Hang the drone's rear radar under a landing gear crossbar. The radar lies on its side: a drum 117 mm across and 156 mm long, about 0.55 kg, fixed at one end face by three M4 screws on a 22 mm radius, with its plug in the middle of that face (allow 14 mm). At that face the drum is 116 mm across, and its edge is rounded 2 mm. Datum: the centre of that end face, with z along the drum. The crossbar is an 18 mm tube parallel to z, 73 mm above the drum's axis. Standard loop clips fit round it; each has a flat M5 eye, 2.4 mm thick, 17 mm to one side of the bar's axis, and the eye's underside is 10.2 mm below that axis. They can sit anywhere from z 10 to z 160. Landings reach 2.5 g, and the rotors shake everything. Sprayed and washed daily. 20,000 a year.

The radar needs a face to stand on and a strip to hang from, at right angles, so one L of sheet does it. 5052-H32 folds without cracking at an inside radius equal to its 3 mm thickness. The blank is punched with the radar's holes, folded on a brake, drilled for two clinch nuts and anodised.

The upright plate is 64 mm wide and takes the three screws and a 14 mm hole for the plug. The long leg lies 62.8 mm above the drum's axis, flat against the clips' eyes, and clears the drum by 1.3 mm. It is 166 mm long, which lets the clips stand 134 mm apart, at z 16 and 150, so the radar can't rock.

At 2.5 g the radar weighs 13.5 N, about 60 mm out from the plate: 810 N·mm / 96 mm³ = 8 MPa at the fold. The two M5 clinch nuts leave nothing to hold behind the leg, where the drum is in the way. They stand 2 mm proud of the leg and clear the drum by 0.7 mm. The clips' screws must be M5 x 8: these end 0.5 mm short of the drum, and 10 mm screws would run into it.

The model, in CadQuery:

```python
"""Radar hanger. An L of sheet: the rear radar stands on z = 0, and its long leg lies under the crossbar."""

import cadquery as cq

CROSSBAR_D = 18
RADAR_SCREW_R = 22
REAR_RADAR_X, REAR_RADAR_DROP, REAR_RADAR_CLIPS = 88, 73, (-62, 72)
CLINCH_NUTS = {3: (4.2, 6.3, 1.5), 4: (5.4, 7.9, 2), 5: (6.4, 8.7, 2)}  # hole, outside, height

HANGER_T, HANGER_W, HANGER_L, HANGER_FOOT = 3, 64, 166, 32
CLIP_BAND = 1.2


def clip_offset(diameter):
    """From a P-clip's screw to the middle of its loop."""
    return diameter / 2 + 8, diameter / 2 + CLIP_BAND


HANGER_TOP = REAR_RADAR_DROP - clip_offset(CROSSBAR_D)[1]
HANGER_NUTS = [(-clip_offset(CROSSBAR_D)[0], REAR_RADAR_X - x) for x in REAR_RADAR_CLIPS]

hanger = (
    cq.Workplane("YZ")
    .polyline([
        (-HANGER_FOOT, 0),
        (-HANGER_FOOT, -HANGER_T),
        (HANGER_TOP, -HANGER_T),
        (HANGER_TOP, HANGER_L),
        (HANGER_TOP - HANGER_T, HANGER_L),
        (HANGER_TOP - HANGER_T, 0),
    ])
    .close()
    .extrude(HANGER_W / 2, both=True)
    .edges(cq.selectors.NearestToPointSelector((0, HANGER_TOP - HANGER_T, 0)))
    .fillet(HANGER_T)
    .edges(cq.selectors.NearestToPointSelector((0, HANGER_TOP, -HANGER_T)))
    .fillet(2 * HANGER_T)
    .edges("(|Z and <Y) or (|Y and >Z)")
    .fillet(5)
)

hanger = (
    hanger.copyWorkplane(cq.Workplane("XY"))
    .polarArray(RADAR_SCREW_R, 90, 360, 3)
    .circle(4.5 / 2)
    .cutBlind(-HANGER_T)
    .copyWorkplane(cq.Workplane("XY"))
    .circle(14 / 2)
    .cutBlind(-HANGER_T)
    .copyWorkplane(cq.Workplane("XZ", origin=(0, HANGER_TOP, 0)))
    .pushPoints(HANGER_NUTS)
    .circle(CLINCH_NUTS[5][0] / 2)
    .cutBlind(HANGER_T)
)

result = hanger
```
